Each toy has two tiny motors, so 400,000 of these a year. The part sits on the motor's plain steel shaft, Ø0.8 and 4.5 mm long, and drives an acetal gear of 49 teeth.

Measure from the motor's front face. A nose on that face stands 0.5 mm high. The gear's teeth lie between 1.6 and 2.8 mm, and its axis is parallel at 8.4 mm. The gear has module 0.3, a 20° pressure angle and a profile shift of −0.45. The ratio is 7 to 1.

The motor turns at about 36,000 rpm in hover, either way round depending on the side. The part must pass 0.36 mN m continuously and 0.86 mN m when a rotor is blocked. The shaft is smooth, without a flat, and the part must not split or creep loose on it.

The ratio leaves seven teeth. So few would be deeply undercut at the root, so the profile is shifted outward by 0.45 modules, which also matches the gear. The tips are topped at 0.8 modules to leave a land instead of a point. The tip diameter is 2.85 mm.

Nylon is tough enough to stay stretched on a shaft, and it runs well against acetal. The bore is 0.76 mm, a 0.04 mm press on the 0.8 mm shaft. It is held between 0.72 and 0.78 mm, so the widest bore still grips. Under the tooth roots 0.41 mm of wall remains.

The length of 3.5 mm is far more than the gear's 1.2 mm face; the rest is grip on the shaft. A 0.15 mm chamfer leads the shaft in. Injection moulding forms teeth and bore in one mould half, so they run true.

The model, in CadQuery:

```python
"""Pinion. z = 0 is its end toward the motor, 0.8 mm in front of the motor's front face."""

from math import acos, cos, pi, radians, sin, tan
import cadquery as cq

PRESS = 0.04
MOTOR_SHAFT_D = 0.8
MODULE = 0.3
PINION_TEETH = 7
PROFILE_SHIFT = 0.45
BACKLASH = 0.08
PINION_L = 3.5


def gear_outline(teeth, shift, addendum):
    """Involute teeth of 20 degrees, the first on +x."""
    pressure = radians(20)
    pitch = MODULE * teeth / 2
    base, root, tip = pitch * cos(pressure), pitch + MODULE * (shift - 1.3), pitch + MODULE * (shift + addendum)
    thick = MODULE * (pi / 2 + 2 * shift * tan(pressure)) - BACKLASH / 2

    def flank(radius, way, k):
        roll = acos(min(base / radius, 1))
        angle = 2 * pi * k / teeth + way * (thick / (2 * pitch) + tan(pressure) - pressure - tan(roll) + roll)
        return (radius * cos(angle), radius * sin(angle))

    foot = base if base - root > 0.15 else root
    middle = (foot + tip) / 2
    outline = cq.Workplane("XY").moveTo(*flank(root, -1, 0))
    for k in range(teeth):
        if k > 0:
            outline = outline.lineTo(*flank(root, -1, k))
        if foot > root:
            outline = outline.lineTo(*flank(foot, -1, k))
        outline = (
            outline.threePointArc(flank(middle, -1, k), flank(tip, -1, k))
            .lineTo(*flank(tip, 1, k))
            .threePointArc(flank(middle, 1, k), flank(foot, 1, k))
        )
        if foot > root:
            outline = outline.lineTo(*flank(root, 1, k))
    return outline.close()


pinion = (
    gear_outline(PINION_TEETH, PROFILE_SHIFT, 0.8)  # topped, to leave a land
    .moveTo(0, 0)
    .circle((MOTOR_SHAFT_D - PRESS) / 2)
    .extrude(PINION_L)
    .faces("<Z")
    .edges(cq.selectors.NearestToPointSelector((0, 0, 0)))
    .chamfer(0.15)
)

result = pinion
```
